- Two of these fork the lower eye of a lift actuator and hang a 21 kg brush deck from it, in a robot that washes carpets.
- The lug stands upright on the deck's flat top, 2 mm stainless 304 sheet. That top is the datum.
- The actuator's eye is 20 mm wide, with an 8 mm pin across it.
- When the pin is 40 mm above the deck's top, it must start to lift the deck.
- At work the actuator runs down another 15 mm and must then carry nothing. From there the deck must be free to sink 15 mm and rise 12 mm.
- Worst load: the actuator's 1,000 N peak with the deck jammed, shared by two lugs.
- Steam, detergent and splashes.
- Yearly need: 600.

The pin has to lift at one height and run free below it, so the lug gets an upright slot instead of a hole. The free travel is 15 + 12 = 27 mm. With 8.2 mm for the pin, the slot is 35.2 mm long. It is 8.4 mm wide, so the pin slides without binding. Its upper end stops the pin at 40 mm; at work the pin stands near the middle.

I cut the lug by laser from 4 mm stainless 304, which welds to the deck's sheet and stands the wet.

The bridge over the slot carries the deck. It is 6.9 mm high. With 500 N at mid-span over 8.4 mm, it sees 500 × 8.4 / 4 / (4 × 6.9² / 6) = 33 MPa. The two legs beside the slot are 7.8 mm wide each and see 500 / 62 = 8 MPa. The lug is 24 mm wide at its foot, which gives the weld its length, and its top corners are rounded.

The model, in FreeCAD:

```python
"""Deck lug."""

import FreeCAD as App
import Part
from FreeCAD import Vector

DROP = 15
LUG_T = 4
LUG_PIN = (40, 16)
RAM_HOLE = 8.2
DECK_FLOAT = DROP + 12


def window(x, u, v):
    """An upright slot in the plane at x, from u[0] to u[1] in y and v[0] to v[1] in z."""
    r = (u[1] - u[0]) / 2
    middle = (u[0] + u[1]) / 2
    low, high = v[0] + r, v[1] - r
    a, b = Vector(x, u[0], low), Vector(x, u[1], low)
    c, d = Vector(x, u[1], high), Vector(x, u[0], high)
    return Part.Face(Part.Wire([
        Part.Arc(a, Vector(x, middle, v[0]), b).toShape(),
        Part.LineSegment(b, c).toShape(),
        Part.Arc(c, Vector(x, middle, v[1]), d).toShape(),
        Part.LineSegment(d, a).toShape(),
    ]))


def pin_lug(pin):
    """Stands on z = 0; two of them fork an eye of the lift actuator."""
    top = pin + 11
    lug = Part.makeBox(LUG_T, 24, top, Vector(-LUG_T / 2, -12, 0))
    corners = [e for e in lug.Edges
               if abs(e.CenterOfMass.x) < 1e-6 and abs(e.CenterOfMass.z - top) < 1e-6]
    return lug.makeFillet(10, corners)


def make_deck_lug():
    """Lifted, the deck hangs on the upper end of the slot; at work the pin stands in its middle and carries nothing."""
    r = RAM_HOLE / 2
    slot = window(-LUG_T / 2, (-r - 0.1, r + 0.1), (LUG_PIN[0] - DECK_FLOAT - r, LUG_PIN[0] + r))
    return pin_lug(LUG_PIN[0]).cut(slot.extrude(Vector(LUG_T, 0, 0)))


result = make_deck_lug()
Part.show(result)
```
